- Role: a reduction wheel in a servo, turning above and around a fixed post. Datum: its axis, z = 0 at the underside of its teeth.
- Driven by a 12-tooth pinion, module 0.3, 20°, shift +0.3, axis 9.0 mm away, ratio 4:1, full teeth from z -0.4 to 1.6, their tips chamfered from there to 1.8.
- Carried by a steel pinion on its own axis: 12 teeth of the same form, turned down to 3.92 mm where the wheel sits, starting at z 3.1. It passes on 0.082 N·m at stall.
- Fixed parts underneath: a hood 6.6 mm across, its centre 0.45 mm off the axis, up to z 1; then a 5.4 mm post up to z 2.7 and a 4.4 mm flange up to z 3.
- On the driving pinion's axis, another gear of 6.24 mm diameter turns from z 2 upwards.
- Up to about 1,000 rpm, greased. 100,000 a year, light.

The teeth have to run lower than the place where the pinion can hold them, with a fixed post in between. That makes the wheel a bell: toothed rim at the bottom, hub web at the top.

The bell's bore is 8.4 mm, which clears the off-centre hood by about 0.4 mm. Outside it is 10.8 mm, leaving 9.0 - 5.4 - 3.12 = 0.48 mm to the gear alongside. The wall between is 1.2 mm.

The rim has 48 teeth with a -0.3 shift to suit the pinion. At stall it sees 0.082 / 0.0072 = 11 N, and a 1.5 mm face fits inside the pinion's toothed length.

The web is 1.9 mm thick and broached to the pinion's stub teeth, so torque passes through form and not friction. It starts 0.1 mm above the fixed flange.

Aluminium 7075 keeps the piece light, and hard anodising protects the teeth. Rim and bore are turned in one chucking so they run true, and the bell is hollowed in a second.

The model, in CadQuery:

```python
"""Second wheel."""

import math
import cadquery as cq

LEAD_IN = 0.3


class Gear:
    def __init__(self, module, teeth, shift, backlash, pressure_angle=20):
        self.module = module
        self.teeth = teeth
        self.shift = shift
        self.backlash = backlash
        self.pressure_angle = pressure_angle


SHIFT, PINION_LASH, WHEEL_LASH = 0.3, 0.01, 0.05  # the anodised skin takes up 0.025, which leaves each mesh 0.035 of backlash
PINION_1, WHEEL_2 = Gear(0.3, 12, SHIFT, PINION_LASH), Gear(0.3, 48, -SHIFT, WHEEL_LASH)
PINION_2 = PINION_1


def tip_d(gear):
    return gear.module * (gear.teeth + 2 + 2 * gear.shift)


FACE_2 = 1.5


class Seat:  # a pinion's teeth are turned down to stubs, and its wheel's bore is broached to their form
    def __init__(self, bore, stub):
        self.bore = bore
        self.stub = stub


SEAT = Seat(3.5, 3.9)
BELL_D, BELL_BORE, BELL_H, BELL_WEB = 10.8, 8.4, 5, 1.9  # wheel 2 stands over the hood


def polar(radius, angle):
    return radius * math.cos(math.radians(angle)), radius * math.sin(math.radians(angle))


def root_d(gear):
    return tip_d(gear) - 4.5 * gear.module


def half_tooth_angle(gear, r):
    """Degrees from a tooth's middle to its involute flank, at radius r."""
    pressure, pitch_r = math.radians(gear.pressure_angle), gear.module * gear.teeth / 2
    tooth = gear.module * (math.pi / 2 + 2 * gear.shift * math.tan(pressure)) - gear.backlash
    roll = math.acos(min(pitch_r * math.cos(pressure) / r, 1))
    return math.degrees(tooth / (2 * pitch_r) + math.tan(pressure) - pressure - math.tan(roll) + roll)


def tooth_gaps(gear, height):
    """The involute gaps that the hob cuts; one tooth points along +x."""
    base_r, root_r, out_r = polar(gear.module * gear.teeth / 2, gear.pressure_angle)[0], root_d(gear) / 2, tip_d(gear) / 2 + 0.02
    mid_r = 0.6 * base_r + 0.4 * out_r

    def flank(r, side):
        return polar(r, side * (180 / gear.teeth - half_tooth_angle(gear, r)))

    gap = (
        cq.Workplane("XY")
        .moveTo(*flank(root_r, -1))
        .lineTo(*flank(base_r, -1))
        .threePointArc(flank(mid_r, -1), flank(out_r, -1))
        .lineTo(out_r + gear.module / 2, 0)
        .lineTo(*flank(out_r, 1))
        .threePointArc(flank(mid_r, 1), flank(base_r, 1))
        .lineTo(*flank(root_r, 1))
        .close()
        .val()
    )
    return (
        cq.Workplane("XY")
        .polarArray(0, 180 / gear.teeth, 360, gear.teeth)
        .eachpoint(lambda loc: gap.moved(loc))
        .extrude(height)
    )


def toothed_bore(pinion, seat, height):
    return (
        cq.Workplane("XY")
        .circle(seat.stub / 2)
        .extrude(height)
        .cut(tooth_gaps(pinion, height))
        .union(cq.Workplane("XY").circle(seat.bore / 2).extrude(height))
    )


bell = cq.Workplane("XY").circle(BELL_D / 2).extrude(BELL_H).faces(">Z").edges().chamfer(LEAD_IN)

wheel = (
    cq.Workplane("XY")
    .circle(tip_d(WHEEL_2) / 2)
    .extrude(FACE_2)
    .union(bell)
    .cut(cq.Workplane("XY").circle(BELL_BORE / 2).extrude(BELL_H - BELL_WEB))
    .cut(toothed_bore(PINION_2, SEAT, BELL_H))
    .cut(tooth_gaps(WHEEL_2, FACE_2))
)

result = wheel
```
